- Closes the space behind a truck's load wheel, and ties the front end of the chassis side member to the wheel arm.
- Datum: load-wheel axis for x, centre line for y, floor for z.
- The wheel is 380 mm in diameter and spans y = 533 to 725.
- The side member ends at x = -215. Its inner face is at y = 580.
- The wheel arm's outer face is at y = 525.
- Guard plates close the space at z = 80 and z = 348; a bent fairing meets the outer edge at y = 721.
- The side member's end passes up to 35 kN of vertical load to the arm.
- Floor dirt and scuffs are normal.
- Needed: 300 a year.

Only 25 mm lies between the end of the side member and the back of the tyre. A 12 mm plate leaves 13 mm for the wheel, and that decides the thickness.

It is strong enough. The load crosses a 55 mm gap from side member to wheel arm: 35 kN x 0.055 m = 1.9 kN m. On a section 268 mm high and 12 mm thick that is 13 MPa in bending, with 11 MPa of mean shear.

The shape is a plain rectangle, 196 x 268 mm, cut from S355. It has no holes and no bends, so one cut piece serves both sides of the truck.

The model, in CadQuery:

```python
"""Guard end."""

import cadquery as cq

HALF_AXLE = 725
CLEARANCE = 80
ARM_OUT = 525
GUARD_X = -215
GUARD_Z = 348
GUARD_T = 12


result = cq.Workplane("XY", origin=(GUARD_X, ARM_OUT, CLEARANCE)).box(
    GUARD_T, HALF_AXLE - 4 - ARM_OUT, GUARD_Z - CLEARANCE, centered=False
)
```
